Two of these close the top of a slide's trough-shaped body, left and right, leaving a slot for the carriage. That makes 2,000 a year, ideally all alike. Sizes are for the right side, from the body's centreline and underside.

The trough's rim is at z 62, x 33 to 40. Its dovetail groove is centred on x 36.5: 2.4 wide at the rim, 3.6 at the foot, 3 deep. End plates stand 362 apart; each holds the piece with an M5 screw at x 35, z 70 and a 3 mm dowel at x 23.5, z 72.

A steel strip, 47 wide and 0.1 thick, lies across the slot at z 76.5. A magnetic tape, 4 x 1.5, at x 21 holds it down. The saddle passes inside, to x 19 up to z 71 and to x 16 above that, with a nut flange 48 across, centred at z 52 and cut flat at z 72. The carriage's underside runs at z 78. Expect dust and light chips, but no load from the carriage.

Everything except the end holes runs the full length, so this is a 6063-T6 extrusion with milled, drilled and tapped ends, then anodised. Both ends are machined alike: turned end for end, the same piece serves the other side.

A 3 mm lip reaches in to x 17.5, which leaves 1.5 mm beside the saddle's neck. The strip lies in a recess 0.5 mm deep and overlaps the lip by 6 mm. A groove 4.2 mm wide sinks the tape flush beneath it. The top surface, at z 77, stays 1 mm below the carriage.

The dovetail tongue is 0.4 mm narrower than its groove, so it slides in over the whole length. It doesn't set the strip's height: the end dowels do, in 6 mm deep press holes within a thickened boss under the lip. The M5 port is open on its inner side and tapped 12 mm deep.

CAD program (FreeCAD, mm):

```python
"""Top profile."""

import FreeCAD as App
import Part
from FreeCAD import Vector

PIN_LEAD_IN = 0.3
PRESS = 0.02
BODY_L, BODY_W, BODY_H = 362, 80, 77
SEAM_Z = 62
SEAM_BREAK = 0.3
SHOULDER_R = 2.5
HEAD_X = 33
DOVETAIL_X, DOVETAIL_NECK, DOVETAIL_FOOT, DOVETAIL_H, DOVETAIL_PLAY = 36.5, 2.4, 3.6, 3, 0.4
HIGH_PORT = (35, 70)
PORT_D, PORT_SLIT, PORT_THREAD, PORT_BOSS = 4.2, 2.1, 12, 4.5
LIP_PIN = (23.5, 72)
LIP_PIN_D = 3
LIP_PIN_IN = 6
LIP_BOSS = 6.4
OPENING_W, CEILING_Z = 35, 73.5
RECESS_W, STRIP_Z = 49, 76.5
TAPE_X, TAPE_W, TAPE_T, TAPE_PLAY = 21, 4, 1.5, 0.2


def on_end(way, point):
    """Place (x, z) on the end face that looks along y, the way given."""
    x, z = point
    return Vector(x, way * BODY_L / 2, z)


def bored(shape, point, way, d, depth, lead_in=0):
    start, inward = on_end(way, point), Vector(0, -way, 0)
    shape = shape.cut(Part.makeCylinder(d / 2, depth, start, inward))
    if lead_in:
        shape = shape.cut(Part.makeCone(d / 2 + lead_in, d / 2, lead_in, start, inward))
    return shape


def dovetail(play):
    neck, foot, low = (DOVETAIL_NECK - play) / 2, (DOVETAIL_FOOT - play) / 2, SEAM_Z - DOVETAIL_H + play / 2
    return [(DOVETAIL_X - neck, SEAM_Z), (DOVETAIL_X - foot, low), (DOVETAIL_X + foot, low), (DOVETAIL_X + neck, SEAM_Z)]


def along_profile(wire):
    return Part.Face(wire).extrude(Vector(0, BODY_L, 0))


def screw_port(shape, at):
    """An M5 core hole, open toward the middle of the profile."""
    x, z = at
    core = Part.makeCylinder(PORT_D / 2, BODY_L, on_end(-1, at), Vector(0, 1, 0))
    slit = Part.makeBox(PORT_BOSS, BODY_L, PORT_SLIT, on_end(-1, (x - PORT_BOSS, z - PORT_SLIT / 2)))
    return shape.cut(core).cut(slit)


def edges_at(shape, *points):
    """The lengthwise edges through the given (x, z) corners."""
    return [e for e in shape.Edges
            if any(abs(e.CenterOfMass.x - x) < 1e-3 and abs(e.CenterOfMass.z - z) < 1e-3 for x, z in points)]


def top_section():
    side, boss_x, boss_z = BODY_W / 2, HIGH_PORT[0] - PORT_BOSS, HIGH_PORT[1] - PORT_BOSS
    points = [(HEAD_X, SEAM_Z), *dovetail(DOVETAIL_PLAY), (side - SEAM_BREAK, SEAM_Z), (side, SEAM_Z + SEAM_BREAK),
              (side, BODY_H), (RECESS_W / 2, BODY_H), (RECESS_W / 2, STRIP_Z), (OPENING_W / 2, STRIP_Z),
              (OPENING_W / 2, CEILING_Z), (boss_x, CEILING_Z), (boss_x, boss_z), (HEAD_X, boss_z)]
    body = along_profile(Part.makePolygon([on_end(-1, p) for p in points + points[:1]]))
    body = body.makeFillet(SHOULDER_R, edges_at(body, (side, BODY_H)))
    body = body.makeFillet(1, edges_at(body, (OPENING_W / 2, CEILING_Z), (boss_x, CEILING_Z),
                                       (boss_x, boss_z), (HEAD_X, boss_z)))

    x, z = LIP_PIN
    r = LIP_BOSS / 2
    round_side = Part.Arc(on_end(-1, (x - r, z)), on_end(-1, (x, z - r)), on_end(-1, (x + r, z))).toShape()
    straight = Part.makePolygon([on_end(-1, p) for p in [(x + r, z), (x + r, z + r), (x - r, z + r), (x - r, z)]])
    body = body.fuse(along_profile(Part.Wire([round_side] + straight.Edges))).removeSplitter()

    tape_w = TAPE_W + TAPE_PLAY
    body = body.cut(Part.makeBox(tape_w, BODY_L, TAPE_T, on_end(-1, (TAPE_X - tape_w / 2, STRIP_Z - TAPE_T))))
    return screw_port(body, HIGH_PORT)


profile = top_section()
for way in (-1, 1):
    profile = bored(profile, HIGH_PORT, way, 5, PORT_THREAD)
    profile = bored(profile, LIP_PIN, way, LIP_PIN_D - PRESS, LIP_PIN_IN, PIN_LEAD_IN)

result = profile.removeSplitter()
Part.show(result)
```
